- One of two parallel beams under a drone's frame plate that carry both landing legs between them. 40 a year, outdoors.
- Datum: the plate's underside, z = 0; craft's centreline, y = 0.
- Plate: M4 screws from above at y = ±72 and ±140, 11 mm inward from the beam's inner face.
- The beams' inner faces stand 44 mm apart.
- Leg axes pass (y ±194.3, z -48.9) and lean 26° outward going down. Each leg has a cross bolt at that point and two clamps 23 mm up and down the leg from it. Each clamp has M4 bolts 23 mm to each side of the axis.
- Touchdown: 1,480 N upward on each leg at y = ±406, shared by the two beams.
- Power leads cross underneath, all within y = ±118, their tops at z = -61.

The leads limit the beam to less than 61 mm of depth, so its middle is 56 mm deep and clears them by 5 mm. Toward each end the web drops beside the leg to take all five bolts.

Each beam carries 740 N per leg. Taken to the inner screws, 740 N x 0.334 m = 247 N m. At the slots, 2 mm sheet would have a section modulus of about 1,390 mm³, which gives 177 MPa. 5052-H32 folds without cracking, so the sheet is laser-cut and folded once. It typically yields at about 190 MPa, but ASTM B209 guarantees only about 160, so a 2 mm beam could stay bent after such a touchdown. The sheet is therefore 2.5 mm, which gives about 1,710 mm³ and 145 MPa. The screw holes, 11 mm from the inner face, lie 13.5 mm from the outer one.

The 22 mm flange turns inward under the plate and stops at y = ±152, short of the legs. Its four 5.4 mm holes take pressed M4 nuts, so the screws go in from above.

Three slots, 40 x 22 mm, lie round the neutral axis, where metal adds little to the bending strength.

The part in FreeCAD (millimetres):

```python
"""Leg bridge. One of two webs that carry both legs."""

import math
import FreeCAD as App
import Part
from FreeCAD import Vector

M4_CLEAR = 4.5
CLINCH_HOLE = {3: 4.2, 4: 5.4}
ARM_Z = 530
GAP = 44  # between each pair of plates
CLAMP_BOLT = 23
PLATE_T = 2
FRAME_Z = ARM_Z - GAP / 2 - PLATE_T
SKID_Y = 406
LEG_LEAN = 26
SKID_BAND = 46
SKID_Z = SKID_BAND / 2
LEG_CLAMPS = (460, 506)
LEG_STOP = sum(LEG_CLAMPS) / 2  # a cross bolt takes the landing's thrust along the leg
BRIDGE_T, BRIDGE_HALF, BRIDGE_DEPTH, BRIDGE_FLANGE, BRIDGE_SIDE = 2.5, 152, 56, 22, 32  # 2 mm sheet could stay bent after a touchdown of 1,480 N a leg
BRIDGE_SLOT, BRIDGE_SLOT_Z, BRIDGE_SLOT_PITCH, BRIDGE_EYES = (40, 22), -21, 56, ((105, -23), (145, -32))  # on the neutral axis
BRIDGE_HOLES = [(13.5, y) for y in (-140, -72, 72, 140)]


def polar(radius, angle):
    return radius * math.cos(math.radians(angle)), radius * math.sin(math.radians(angle))


def bend_section(thickness, height):
    """A flange and its bend, inner radius one thickness. The outer corner is the origin; the sheet lies to -z, the flange rises along x."""
    outer = 2 * thickness

    def bend_arc(radius):
        x, z = polar(radius, 135)
        return Part.Arc(Vector(outer - radius, 0, -outer), Vector(outer + x, 0, z - outer),
                        Vector(outer, 0, radius - outer)).toShape()

    p1, p2 = Vector(outer, 0, 0), Vector(height, 0, 0)
    p3, p4 = Vector(height, 0, -thickness), Vector(outer, 0, -thickness)
    wire = Part.Wire([
        bend_arc(outer),
        Part.makeLine(p1, p2),
        Part.makeLine(p2, p3),
        Part.makeLine(p3, p4),
        bend_arc(thickness),
        Part.makeLine(Vector(thickness, 0, -outer), Vector(0, 0, -outer)),
    ])
    return Part.Face(wire)


def on_leg(s, out):
    """A point (y, z) of the left leg, s up its axis and so far outward of it."""
    cos, sin = polar(1, LEG_LEAN)
    return SKID_Y - s * sin + out * cos, SKID_Z + s * cos + out * sin


def web_hole(y, z, diameter):
    return Part.makeCylinder(diameter / 2, BRIDGE_T + 2, Vector(-1, y, z), Vector(1, 0, 0))


def web_slot(y, z, length, width):
    r = width / 2
    a = length / 2 - r
    p1, p2 = Vector(-1, y - a, z - r), Vector(-1, y + a, z - r)
    p3, p4 = Vector(-1, y + a, z + r), Vector(-1, y - a, z + r)
    wire = Part.Wire([
        Part.makeLine(p1, p2),
        Part.Arc(p2, Vector(-1, y + a + r, z), p3).toShape(),
        Part.makeLine(p3, p4),
        Part.Arc(p4, Vector(-1, y - a - r, z), p1).toShape(),
    ])
    return Part.Face(wire).extrude(Vector(BRIDGE_T + 2, 0, 0))


below = lambda y, z: (y, z - FRAME_Z)
half = [(BRIDGE_HALF, -2 * BRIDGE_T), below(*on_leg(LEG_CLAMPS[1] + 10, BRIDGE_SIDE)), below(*on_leg(LEG_CLAMPS[0] - 10, BRIDGE_SIDE)),
        below(*on_leg(LEG_CLAMPS[0] - 10, -BRIDGE_SIDE)), (118, -BRIDGE_DEPTH)]
bolts = [below(*on_leg(s, out)) for s in LEG_CLAMPS for out in (-CLAMP_BOLT, CLAMP_BOLT)]

points = [Vector(0, y, z) for y, z in [(-y, z) for y, z in half] + half[::-1]]
web = Part.Face(Part.makePolygon(points + points[:1])).extrude(Vector(BRIDGE_T, 0, 0))
corners = [e for e in web.Edges
           if abs(e.CenterOfMass.x - BRIDGE_T / 2) < 0.01
           and abs(abs(e.CenterOfMass.y) - BRIDGE_HALF) > 1]  # all but those at the flange's ends
web = web.makeFillet(6, corners)

holes = [web_hole(side * y, z, M4_CLEAR) for y, z in bolts for side in (-1, 1)]
y, z = below(*on_leg(LEG_STOP, 0))
holes += [web_hole(y, z, M4_CLEAR), web_hole(-y, z, M4_CLEAR)]
holes += [web_slot(i * BRIDGE_SLOT_PITCH, BRIDGE_SLOT_Z, *BRIDGE_SLOT) for i in (-1, 0, 1)]
holes += [web_hole(side * y, z, BRIDGE_SLOT[1]) for y, z in BRIDGE_EYES for side in (-1, 1)]
web = web.cut(holes)

flange = bend_section(BRIDGE_T, BRIDGE_FLANGE)
flange.translate(Vector(0, -BRIDGE_HALF, 0))
flange = flange.extrude(Vector(0, 2 * BRIDGE_HALF, 0))
flange = flange.cut([Part.makeCylinder(CLINCH_HOLE[4] / 2, BRIDGE_T + 2, Vector(x, y, -BRIDGE_T - 1))
                     for x, y in BRIDGE_HOLES])

result = web.fuse(flange).removeSplitter()
Part.show(result)
```
